A hinged lid closes over the work in a screwing fixture. Its free edge needs two supports, which also hold it shut; this is one of them.

Take the datum on top of the base plate, midway between the support's two screws.
- The M4 screws come up through the base at y = ±23 and stand 10.4 mm out of it.
- The lid's underside, when shut, is at z = 42. Two steel keepers, 4 mm across, end 0.2 mm above it at y = ±9.
- Each keeper is held by a disc magnet, 6 mm across and 3 mm thick, which this part carries.
- Room: 13 mm either way in x, as the head of a screw that holds the base down begins at 13.5 mm; 44 mm either way in y.

If the screwdriver misses its hole it can press on the lid with 450 N, in the worst case all on one support. The lid is opened by hand every minute or two. Yearly need: 1,200.

A plain upright block answers all of this. Its top face is the lid's stop and its foot takes the screws. I saw it from phenolic laminate strip, which needs no tooling, does not mark the lid and does not draw the magnets' field away from the keepers as steel would.

It is 12 by 70 mm and 42 mm high. With the two magnet pockets taken off, about 780 mm² carries the 450 N, or 0.6 MPa.

The pockets are 6.2 mm across and 3.2 mm deep, at y = ±9. A depth of 3 mm is just the magnets' thickness and would leave no room for glue or for their usual tolerance of 0.1 mm: a disc could stand 0.1 mm or more proud, and the lid would then land on its brittle rim, outside the 4 mm keeper. In a pocket 6.1 mm across, a disc 0.1 mm over in width would also leave the glue under it no way out. At 3.2 mm, even the thickest disc has 0.1 mm for glue under it. Glued in flush or just below, the magnets let the lid land on laminate, and the keepers stay at least 0.2 mm away from the discs.

The foot has two M4 threads, 12 mm deep, for screws that reach 10.4 mm. Their 46 mm spacing keeps the block square under the lid.

CAD program (CadQuery, mm):

```python
"""Lid rest."""

import cadquery as cq

PITCH = {3: 0.5, 4: 0.7, 5: 0.8, 6: 1.0, 10: 1.5, 12: 1.5}  # M12 is a fine thread
FIXTURE_T = 10
FIXTURE_H = 60
LID_T = 8
REST = (12, 70)
REST_SCREWS = 46
MAGNET, MAGNET_SPAN = (6, 3), 18


def pair(span):
    return (-span / 2, span / 2)


def tapped(body, points, m, depth):
    """A thread at its major diameter; a blind one is drilled three pitches deeper."""
    return (
        body.pushPoints(points)
        .hole(m, depth)
        .pushPoints(points)
        .hole(m - PITCH[m], depth + 3 * PITCH[m])
    )


REST_H = FIXTURE_H - FIXTURE_T - LID_T

rest = cq.Workplane("XY").box(*REST, REST_H, centered=(True, True, False))
rest = tapped(
    rest.faces("<Z").workplane(origin=(0, 0, 0)),
    [(0, y) for y in pair(REST_SCREWS)],
    4,
    12,
)
rest = (
    rest.faces(">Z")
    .workplane(origin=(0, 0, REST_H))
    .pushPoints([(0, y) for y in pair(MAGNET_SPAN)])
    .hole(MAGNET[0] + 0.2, MAGNET[1] + 0.2)  # the magnets are glued in, flush or just below
)

result = rest
```
